When a 2.6 kg whiteboard is offered up to its frame from below, it must not fall forward before its screws are in. A catch at mid-height on each side prevents that.

Take the outer front edge of the upright as zero, with sizes inward and forward. The upright's front face runs from 0 to 20 mm inward and takes the catch. The board's edge lies at 20 mm inward, but its top corner caps stand out to 17 mm. The caps are 17 mm thick, and the board goes up 4 mm forward of its final place, so they pass at up to 21 mm forward.

In use, moving dusters come within 61 mm of zero, and a finger needs 25 mm between them and the catch. Allow 26 N forward on one catch. Bare hands will touch it. 80 a year.

The caps pass 21 mm in front of the upright, so the catch stands 25 mm out. In 2 mm sheet its inner face is then at 23 mm, which leaves 2 mm for the board to slide.

The front lip reaches 36 mm inward. That covers the board's edge by 16 mm and leaves exactly the 25 mm finger gap to the dusters. The foot on the upright is 17 mm wide and ends 3 mm short of the board's edge.

One laser-cut strip with two square bends makes the shape without tooling. It is 20 mm high. With 26 N near the lip's end, about 34 mm from the side wall, the bend sees 26 x 34 / 13.3 mm³ = 66 MPa, well inside S235. The inner bend radius equals the sheet thickness. The bracket is welded on and painted with the frame.

Square corners and edges left sharp by the laser are not fit for bare hands. So the lip's two free corners are rounded to 3 mm in the laser-cut strip, which leaves the middle 14 mm of its end at full reach. The bent bracket is tumbled before welding, to break its edges by about 0.3 mm.

The part in build123d (millimetres):

```python
"""Side bracket; x runs forward and z inward.

The origin is at the bracket's mid-height, in line with the upright's outer side and 12.5 mm forward of its front face.
"""

from build123d import *

SHEET_T = 2
SIDE_OUT = 25
SIDE_H = 20
SIDE_FOOT = 17
SIDE_LIP = 36
SIDE_CORNER = 3  # on the lip's free corners, for bare hands


def outline(plane, corners):
    """A closed sketch through corners (u, v) or (u, v, radius)."""
    if sum(a[0] * b[1] - a[1] * b[0] for a, b in zip(corners, corners[1:] + corners[:1])) < 0:
        corners = corners[::-1]
    with BuildSketch(plane) as s:
        Polygon(*[c[:2] for c in corners], align=None)
        for c in corners:
            if len(c) == 3:
                fillet(s.vertices().sort_by_distance((c[0], c[1], 0))[0], c[2])
    return s.sketch


half, t = SIDE_OUT / 2, SHEET_T
with BuildPart() as p:
    extrude(outline(Plane.XZ, [(-half, SIDE_FOOT), (-half, 0, 2 * t), (half, 0, 2 * t), (half, SIDE_LIP),
                               (half - t, SIDE_LIP), (half - t, t, t), (t - half, t, t), (t - half, SIDE_FOOT)]), SIDE_H / 2, both=True)
    # Tumbling before welding breaks all cut edges by about 0.3; only the corners are modelled
    fillet(p.edges().filter_by(Axis.X).group_by(Axis.Z)[-1], SIDE_CORNER)

result = p.part
```
